Two hydraulic cylinders drive the blade of our plate shear, each standing on a 60 mm steel seat. This part holds one down. Datum: the seat's top and the cylinder's axis. The barrel is 220 mm across, with a collar at its foot of 240 mm, 16 mm high, and a 5 mm fillet above the collar. Oil at 18 MPa on a 170 mm bore lifts the barrel with 409 kN, and no weld may carry that. The part comes over the barrel from above, and the crane lifts the cylinder by it. Port fittings 65 mm up need a free circle of 42 mm at the rear and 24 mm inboard. The flat top reaches 215 mm inboard, 255 outboard, 230 forward and 275 back; it can be tapped up to 185 forward. We need 120 a year.

The barrel pushes up, so its collar bears under the flange and the welds only seal. A recess 240.2 mm wide and 16 mm deep takes the collar, and a 5 mm chamfer clears the fillet. What remains in contact carries 409,000 / 3,330 = 123 MPa, comfortable for S355. The blank is flame cut from plate and bored; its seat and holes are machined after welding. Eight M20 screws hold it, 51 kN each, or 209 MPa on their 245 mm². They stand in pairs, and the rear pair leaves 84 mm between its heads for the port's fitting. The thickness is 43 mm, because the fitting's free circle begins at 65 − 21 = 44 mm. That leaves 27 mm above the collar, sheared at only 409,000 / (π × 240 × 27) = 20 MPa. Bending sets the width: about the middle, the screws of one half pull with 2 × 51,000 × (155 + 102) N mm and the collar pushes back with 204,500 × 75, which leaves 10.9 million N mm for the two sides beside the bore. A flange 290 mm wide would hold the screws, but its sides would be only 290 − 221 = 69 mm wide together and see 10.9 million / (69 × 43² / 6) = 510 MPa even without the recess, and S355 this thick yields at 335. So the flange is 400 mm wide. Its sides have 400 − 221 = 179 mm and see 10.9 million / (179 × 43² / 6) = 198 MPa, or about 215 with the recess, and 200 mm each way fits the seat. Two M16 threads, 310 mm apart, take eye bolts for the crane.

The part in CadQuery (millimetres):

```python
"""Cylinder flange."""

import cadquery as cq

SIDES = (-1, 1)  # left, right


def corners(a, b, centre=(0, 0)):
    """The four places at plus and minus a and b from a centre."""
    return [(centre[0] + i * a, centre[1] + j * b) for i in SIDES for j in SIDES]


BARREL_D = 220
COLLAR_D, COLLAR_H = 240, 16  # the barrel's collar bears up against the flange, so that no weld carries the cut
COLLAR_R = 5
FLANGE_W, FLANGE_L, FLANGE_T, FLANGE_CORNER = 400, 370, 43, 35  # the sides beside the bore need this width in bending
FLANGE_BORE, COLLAR_SEAT = BARREL_D + 1, COLLAR_D + 0.2
FLANGE_SCREWS = corners(57, 155) + corners(118, 102)
FLANGE_EYES = [(0, j * 310 / 2) for j in SIDES]  # M16, for the eye bolts that the cylinder is lifted by
CLEAR = {3: 3.4, 4: 4.5, 5: 5.5, 6: 6.6, 8: 9, 10: 11, 12: 13.5, 16: 17.5, 20: 22}

# The bore, with the collar's seat below and a cone between them
bore = (
    cq.Workplane("XZ")
    .polyline([
        (0, 0),
        (COLLAR_SEAT / 2, 0),
        (COLLAR_SEAT / 2, COLLAR_H),
        (FLANGE_BORE / 2 + COLLAR_R, COLLAR_H),
        (FLANGE_BORE / 2, COLLAR_H + COLLAR_R),
        (FLANGE_BORE / 2, FLANGE_T),
        (0, FLANGE_T),
    ])
    .close()
    .revolve(360, (0, 0, 0), (0, 1, 0))
)

flange = (
    cq.Workplane("XY")
    .box(FLANGE_W, FLANGE_L, FLANGE_T, centered=(True, True, False))
    .edges("|Z")
    .chamfer(FLANGE_CORNER)
    .cut(bore)
    .faces(">Z")
    .workplane(origin=(0, 0, 0))
    .pushPoints(FLANGE_SCREWS)
    .hole(CLEAR[20])
    .faces(">Z")
    .workplane(origin=(0, 0, 0))
    .pushPoints(FLANGE_EYES)
    .hole(16)
)

result = flange
```
